We need the wall that carries two geared motors on each side of a small four-wheeled robot: 800 a year, left and right together. Datum: ground midway between the wheels; x along the robot, y outward, z up, mm.

- Motors: axes at x ±53, z 42. Gearbox faces Ø25 bear on the wall's inner face at y 76; boss Ø7, two M3 threads 17 apart on a level line.
- Floor sheet: top at z 24.5, ending at x ±74.5, then rising at 45 degrees. M3 screws come from below at (±65,67).
- End walls: inner faces x ±93, M3 screws at y 69.5, z 57.2.
- Wheel cover, resting at z 100: M3 studs hang down at (±38,67). Deck screws M3 come from above at (±67.5,67). The deck falls away at 47 degrees from x ±79, z 103.

Each wheel brings 19 N upward, 22 outboard of the gearbox face, and 13.5 N sideways at the ground.

Each motor twists the wall with 19 x 22 + 13.5 x 42, about 1 N m. A flat 1.5 mm sheet would flex under that, so I turn flanges inward at the top, bottom and ends; they also meet the sheets around. Top and bottom flanges are 17 mm deep, the end ones 11.5 mm.

The material is 5052 aluminium, laser cut, folded and powder coated. 1.5 mm holds only three turns of an M3 thread, so the floor and deck screws get pressed-in steel nuts in 4.2 mm holes. The studs pass through 3.4 mm holes. The end holes are 4 mm, because bends on both pieces add up there.

Slits at the ends of each bend keep the corners from tearing. The outline follows the 45 degree rise of the floor and the slope of the deck.

Front and rear halves mirror each other, so the same piece, turned round, serves the other side.

The model, in CadQuery:

```python
"""Side wall. The left wall, drawn at -y: outward is -y here, and the outer face lies at y -77.5.
The right one is the same piece, turned round."""

import math
import cadquery as cq

WHEELBASE = 106
WHEEL_D = 84
CLEARANCE = 23
AXLE_X, AXLE_Z = WHEELBASE / 2, WHEEL_D / 2
T, BEND_R, CORNER_R = 1.5, 1.5, 1.5
CLEAR_M3 = 3.4
CLINCH_HOLE = 4.2
LOOSE_M3 = 4  # where a screw's two holes lie two bends apart
WALL_X = 94.5
BEVEL = 20
FLOOR_X, FLOOR_Z = WALL_X - BEVEL, CLEARANCE + T
FLOOR_SCREW_X = 65
DECK_Z = 103
DECK_X = 79
LIP_ANGLE = 47
DECK_SCREW_X, FLANGE_SCREW_Y = 67.5, 67
SIDE_Y, SIDE_X, SIDE_TOP = 77.5, WALL_X - T, DECK_Z - 2 * T
SIDE_FLANGE, END_FLANGE, SIDE_TOP_X = 17, 11.5, DECK_X - 1
TOP_FLANGE_X, BOTTOM_FLANGE_X, END_FLANGE_Z = 74, 71, (45.5, 81)
STUD_X = 38
BOSS_D = 7
MOTOR_SCREW_PITCH = 17
SENSOR_Y, SENSOR_Z, SENSOR_SCREW_PITCH = 50.7, 57.2, 37.6
SIDES = (-1, 1)


def tan(degrees):
    return math.tan(math.radians(degrees))


def cos(degrees):
    return math.cos(math.radians(degrees))


def both_sides(half):
    """An outline from its half at +u."""
    return [*half, *[(-x, y) for x, y in reversed(half)]]


def fold(wall, x, z, inward, length, depth):
    """A flange with its bend and reliefs, on the wall's edge with its middle at x, z; inward points from the edge into the wall."""
    middle, inward, outer = (x, -SIDE_Y, z), cq.Vector(*inward), BEND_R + T
    face = cq.Workplane(cq.Plane(origin=middle, xDir=inward, normal=(0, -1, 0)))
    gap = face.rect(2 * outer, length).extrude(-T)
    slots = (
        face.pushPoints([(0, i * (length + T) / 2) for i in SIDES])
        .slot2D(2 * (outer + T), T)
        .extrude(-T)
    )
    # section: x into the wall, y down the flange
    section = cq.Plane(origin=middle, xDir=inward, normal=inward.cross(cq.Vector(0, 1, 0)))
    outer_mid, inner_mid = outer - outer * cos(45), outer - BEND_R * cos(45)
    flange = (
        cq.Workplane(section)
        .moveTo(outer, 0)
        .threePointArc((outer_mid, outer_mid), (0, outer))
        .lineTo(0, depth)
        .lineTo(T, depth)
        .lineTo(T, outer)
        .threePointArc((inner_mid, inner_mid), (outer, T))
        .close()
        .extrude(length / 2, both=True)
        .faces(">Y")
        .edges(cq.selectors.ParallelDirSelector(inward))
        .fillet(CORNER_R)
    )
    return wall.cut(gap).cut(slots).union(flange)


def pierce(wall, plane, places, diameter, depth=T):
    """Round holes through a face of the sheet piece."""
    return wall.copyWorkplane(plane).pushPoints(places).hole(diameter, depth)


SIDE = cq.Workplane("XZ", origin=(0, -SIDE_Y, 0))
TOP = cq.Workplane("XY", origin=(0, 0, SIDE_TOP))
BOTTOM = cq.Workplane("XY", origin=(0, 0, FLOOR_Z + T))
END = cq.Workplane("YZ", origin=(SIDE_X, 0, 0))
FLOOR_SCREWS = [(i * FLOOR_SCREW_X, -FLANGE_SCREW_Y) for i in SIDES]
DECK_SCREWS = [(i * DECK_SCREW_X, -FLANGE_SCREW_Y) for i in SIDES]
STUDS = [(i * STUD_X, -FLANGE_SCREW_Y) for i in SIDES]
SENSOR_SCREW = (-SENSOR_Y - SENSOR_SCREW_PITCH / 2, SENSOR_Z)

low, high = END_FLANGE_Z
wall = (
    SIDE.polyline(
        both_sides(
            [
                (FLOOR_X + T, FLOOR_Z),
                (SIDE_X, CLEARANCE + BEVEL - T),
                (SIDE_X, SIDE_TOP - (SIDE_X - SIDE_TOP_X) * tan(LIP_ANGLE)),
                (SIDE_TOP_X, SIDE_TOP),
            ]
        )
    )
    .close()
    .extrude(-T)
)

wall = fold(wall, 0, SIDE_TOP, (0, 0, -1), 2 * TOP_FLANGE_X, SIDE_FLANGE)
wall = pierce(wall, TOP, DECK_SCREWS, CLINCH_HOLE)
wall = pierce(wall, TOP, STUDS, CLEAR_M3)

wall = fold(wall, 0, FLOOR_Z, (0, 0, 1), 2 * BOTTOM_FLANGE_X, SIDE_FLANGE)
wall = pierce(wall, BOTTOM, FLOOR_SCREWS, CLINCH_HOLE)

for i in SIDES:
    wall = fold(wall, i * SIDE_X, (low + high) / 2, (-i, 0, 0), high - low, END_FLANGE)
wall = pierce(wall, END, [SENSOR_SCREW], LOOSE_M3, 2 * SIDE_X)

wall = pierce(wall, SIDE, [(i * AXLE_X, AXLE_Z) for i in SIDES], BOSS_D + 0.2)
wall = pierce(
    wall,
    SIDE,
    [(i * AXLE_X + k * MOTOR_SCREW_PITCH / 2, AXLE_Z) for i in SIDES for k in SIDES],
    CLEAR_M3,
)

result = wall
```
